House the rotating plug of a hob's gas valve and join it to supply and burner. Four per hob, 16,000 a year; gas at 1 kPa, in a warm chassis.

The stem's axis is z, toward the cook, with z = 0 on the front face; y is up.
- Plug: taper 1:6, 13.6 mm at z = -10.3 and 10.4 mm at z = -29.5, where it ends; parallel in front. Its port passes z = -23 on the lower side. Gas leaves at its rear end.
- Supply: a 25 mm square tube along x, top face at y = -20, centred at z = -23, with an 8 mm hole. O-ring 8 x 2.5. Two M4 screws from below, at z = -23 ± 16.5, end at y = -19.
- Burner tube: 8 mm, its end at z = -52, with an M14 x 1 compression nut and a 30° sleeve.
- Front cover: M3 screws at x = ±15.5.
- A snap-on switch grips behind one of the cover's lugs, 9.3 mm behind the front face, with prongs 9.2 mm apart.

A hard hand puts 3 N m on the axis.

Gas tightness decides the blank: a forging has no pores to leak through. I use 6061, brought to T6, with its parting on the axis and 3 degrees of draft, and machine it where it seals. The taper is ground.

The barrel is 20 mm across, which leaves 3 mm of wall round the 14 mm bore. Behind it a threaded nipple takes the burner tube.

The foot straddles the square tube in a 25.3 mm slot, so the valve cannot twist out of line. A 7.9 mm spigot enters the hole, with a 5 mm inlet through it. The ring lies in a seat 1.9 mm deep and is squeezed by 0.6 mm when metal meets metal.

At 3 N m, the foot wants to roll on its 17 mm width: 3,000 / 8.5 = 350 N of clamping holds it, which two M4 screws exceed easily. They have 7 mm of thread.

Two ears, 9 mm thick both ways, take the cover's screws, and the switch snaps behind one.

The part in CadQuery (millimetres):

```python
"""Valve body."""

from math import radians, tan
import cadquery as cq

TUBE_SOCKET = 6
NIPPLE_D = 14
NIPPLE_L = 12
RELIEF_W = 3
RELIEF_D = 12.4
SOCKET_D, MOUTH_D, PASSAGE_D = 8.1, 10, 6
BARREL_D = 20
BARREL_L = 46
VALVE_FOOT = 20
FOOT_W = 19
TAPER_D = 14
TAPER = 1 / 6
TAPER_FROM = -8
TAPER_TO = -31.5
PORT_Z, INLET_D, CLAMP_SCREW, CAP_SCREW, EAR_W = -23, 5, 16.5, 15.5, 9
SADDLE_W, SADDLE_H, SPIGOT_D, SPIGOT_H = 25.3, 6, 7.9, 3  # the foot straddles the manifold, and plugs into its hole
O_SEAT_D = 14.4
O_SEAT_H = 1.9
CLAMP_TAP, CLAMP_DRILL, FORGE_STOCK = 9, 11.5, 1.1


def slope(angle):
    return tan(radians(angle))


def turned(*points):
    """A body of revolution about z through (r, z) points."""
    return cq.Workplane("XZ").polyline(points).close().revolve(360, (0, 0, 0), (0, 1, 0))


def nipple(end):
    """Male half of a compression joint that ends at z = end and points toward -z: (r, z) from its mouth to its shoulder."""
    r, top = NIPPLE_D / 2, end + NIPPLE_L
    return [(r - 0.7, end), (r, end + 0.7), (r, top - RELIEF_W), (RELIEF_D / 2, top - RELIEF_W), (RELIEF_D / 2, top)]


def tube_socket(end):
    """Room for tube and sleeve in that nipple."""
    cone = (MOUTH_D - SOCKET_D) / 2 / slope(30)
    return turned((0, end), (MOUTH_D / 2, end), (SOCKET_D / 2, end + cone), (SOCKET_D / 2, end + TUBE_SOCKET), (0, end + TUBE_SOCKET))


def taper_d(z):
    return TAPER_D + (z - TAPER_FROM) * TAPER


def valve_forging(stock=FORGE_STOCK):
    """Barrel, foot and ears, drafted from y = 0, with stock on the faces that are machined."""
    barrel = turned((0, stock + 0.6), (BARREL_D / 2, stock), (BARREL_D / 2, -BARREL_L - stock), (0, -BARREL_L - stock - 0.6))
    foot = (
        cq.Workplane("XZ", origin=(0, 0, (stock + 1.2 - BARREL_L) / 2))
        .placeSketch(cq.Sketch().rect(FOOT_W, BARREL_L + stock + 1.2).vertices().fillet(2.5))
        .extrude(VALVE_FOOT + SADDLE_H + stock, taper=3)
    )
    ears = (
        cq.Workplane("XZ", origin=(0, 0, (stock + 0.4 - EAR_W) / 2))
        .placeSketch(cq.Sketch().rect(2 * CAP_SCREW + EAR_W, EAR_W + stock + 0.4).vertices().fillet(1))
        .extrude(EAR_W / 2, both=True, taper=3)
    )
    return barrel.union(foot).union(ears)


end = -BARREL_L - NIPPLE_L
machined = cq.Workplane("XY", origin=(0, -VALVE_FOOT - SADDLE_H, -BARREL_L)).box(100, 100, BARREL_L, centered=(True, False, False))
body = (
    valve_forging()
    .intersect(machined)
    .union(turned((0, end), *nipple(end), (0, -BARREL_L)))
    .cut(turned((0, 0), (TAPER_D / 2, 0), (TAPER_D / 2, TAPER_FROM), (taper_d(TAPER_TO) / 2, TAPER_TO),
                (PASSAGE_D / 2, TAPER_TO), (PASSAGE_D / 2, end), (0, end)))
    .cut(tube_socket(end))
)

port = cq.Workplane(cq.Plane(origin=(0, -VALVE_FOOT, PORT_Z), xDir=(0, 0, 1), normal=(0, 1, 0)))
spigot = port.workplane(offset=-SPIGOT_H)
clamp = port.workplane(offset=-SADDLE_H).pushPoints([(-CLAMP_SCREW, 0), (CLAMP_SCREW, 0)])
body = (
    body
    .cut(port.rect(SADDLE_W, BARREL_D).extrude(-SADDLE_H))
    .cut(port.circle(O_SEAT_D / 2).extrude(O_SEAT_H))
    .union(spigot.circle(SPIGOT_D / 2).extrude(SPIGOT_H + O_SEAT_H))
    .cut(spigot.circle(INLET_D / 2).extrude(VALVE_FOOT + SPIGOT_H))
    # M4
    .cut(clamp.circle(4 / 2).extrude(CLAMP_TAP))
    .cut(clamp.circle(3.3 / 2).extrude(CLAMP_DRILL))
)

cap_screws = (
    cq.Workplane("XY")
    .pushPoints([(-CAP_SCREW, 0), (CAP_SCREW, 0)])  # M3
    .circle(3 / 2)
    .extrude(-2 * EAR_W)
)

result = body.cut(cap_screws)
```
